A camera head tilts 140° each way in a fork. On one side its pivot must also let the head's flat cable through and hold the inner end of that cable's coil. Distances run outward from the head's middle.

- Head: flat side at 30 mm; 8.1 mm seal seat to 28.5, then M8 × 0.75 through to the dry inside at 25.
- Fork: O-ring 9.5 × 1 at 31.9; bearing 10 × 15 × 3 from 32.5 to 35.5. The pivot must keep the bearing from moving outward.
- Cable: 4.2 × 0.15 mm. It winds round the pivot beyond the bearing, in a pocket whose round wall lies 11.6 mm from the pivot's axis.
- A cover closes the space at 41.5 mm.
- Water at 5 bar stands between head and fork; both insides stay dry.
- Radial load: half the head's weight, under 5 N.
- One per camera, 60 a year.

Everything happens within 17.2 mm of length, so this is a small turned piece. Free-cutting 303 stainless suits the fine thread and the wet O-ring land.

A 4.6 mm bore passes the 4.2 mm cable. Round it, from the head outward:

- an M8 × 0.75 stub, screwed in until the shoulder meets the head's side;
- a 6.6 mm neck for a 1 mm O-ring, which leaves 1.0 mm of wall, the thinnest place;
- a 10 mm land that serves both the fork's O-ring and the bearing;
- an 11.5 mm collar that bears on the bearing's inner ring;
- a 9 mm hub for the cable to wind on, ending at 41.2 mm, 0.3 short of the cover.

A 2.2 mm slot across the hub does two jobs. A tubular key turns the trunnion home by it, and then the cable leaves through it and is anchored.

CAD program (build123d, mm):

```python
"""Lead trunnion. The slot across its hub takes a tubular key, and then anchors the flat cable's coil."""

import math
from build123d import *

LEAD_IN = 0.5
K6 = 0.008
THIN_GROOVE_H = 0.75
HEAD_X = 30
COVER_SEAM = 35.5
HEAD_BORE = 50
STUB_D = 8
STUB_NECK = 1.5
TRUNNION_HEX = 4
FLEX_BORE = 4.6
HUB_D = 9
HUB_END = 41.2
HUB_SLOT = 2.2
PULLEY_X = (36.5, 41)
Z = Vector(0, 0, 1)
CUT = Mode.SUBTRACT


def joined(bends):
    """The face inside a ring of arcs (start, middle, end) with straight lines between them."""
    edges = []
    for (a, m, b), (c, _, _) in zip(bends, bends[1:] + bends[:1]):
        straight = (b - c).length > 1e-4
        if (a - b).length > 1e-4:
            edges.append(Edge.make_three_point_arc(a, m, b if straight else c))
        if straight:
            edges.append(Edge.make_line(b, c))
    with BuildSketch() as sketch:
        make_face(edges)
    return sketch.sketch


def outline(*corners):
    """A polygon of corners (u, v), or (u, v, radius) where one is rounded."""
    points, bends = [Vector(c[0], c[1]) for c in corners], []
    for k, (p, corner) in enumerate(zip(points, corners)):
        if len(corner) == 2:
            bends.append((p, p, p))
            continue
        a, b, r = (points[k - 1] - p).normalized(), (points[(k + 1) % len(points)] - p).normalized(), corner[2]
        half = math.acos(a.dot(b)) / 2
        bends.append((p + a * (r / math.tan(half)), p + (a + b).normalized() * (r / math.sin(half) - r), p + b * (r / math.tan(half))))
    return joined(bends)


def frame(u0, v0, u1, v1, r=0, grow=0):
    """A rectangle between two corners, rounded by r and grown all round."""
    u0, u1, v0, v1 = min(u0, u1) - grow, max(u0, u1) + grow, min(v0, v1) - grow, max(v0, v1) + grow
    return outline(*[(u, v, r + grow) if r else (u, v) for u, v in ((u0, v0), (u1, v0), (u1, v1), (u0, v1))])


def along_z(sketch, a, b, mode=Mode.ADD):
    extrude(Plane.XY.offset(a) * sketch, amount=b - a, dir=Z, mode=mode)


def turned(*corners, axis=Axis.Z, mode=Mode.ADD):
    """Revolves an outline of (radius, place along the axis)."""
    revolve((Plane.XZ if axis == Axis.Z else Plane.XY) * outline(*corners), axis, mode=mode)


def trunnion_blank(pulley):
    """Along z, outward from the head's middle. It screws into the head over an O-ring; its collar bears on the bearing's inner ring, so it and the trunnion on the other side keep the head in the middle of the fork. pulley: draws that other trunnion, which carries a pulley."""
    bore, stub, r, collar, tip, (start, end) = (TRUNNION_HEX if pulley else FLEX_BORE) / 2, STUB_D / 2, (10 + K6) / 2, 5.75, HEAD_BORE / 2 - 1, PULLEY_X
    neck, low = stub + 0.05 - THIN_GROOVE_H, HEAD_X - STUB_NECK
    outside = [(5, start), (5, end - 0.3), (4.7, end), (bore, end)] if pulley else [(HUB_D / 2, start), (HUB_D / 2, HUB_END - 0.3), (HUB_D / 2 - 0.3, HUB_END), (bore, HUB_END)]
    with BuildPart() as p:
        turned((bore, tip), (stub - LEAD_IN, tip), (stub, tip + LEAD_IN), (stub, low), (neck, low), (neck, HEAD_X), (r - 0.3, HEAD_X), (r, HEAD_X + 0.6), (r, COVER_SEAM), (collar, COVER_SEAM), (collar, start), *outside)
    return p.part


with BuildPart() as p:
    add(trunnion_blank(pulley=False))
    along_z(frame(-HUB_D, -HUB_SLOT / 2, HUB_D, HUB_SLOT / 2), PULLEY_X[0], HUB_END, CUT)

result = p.part
```
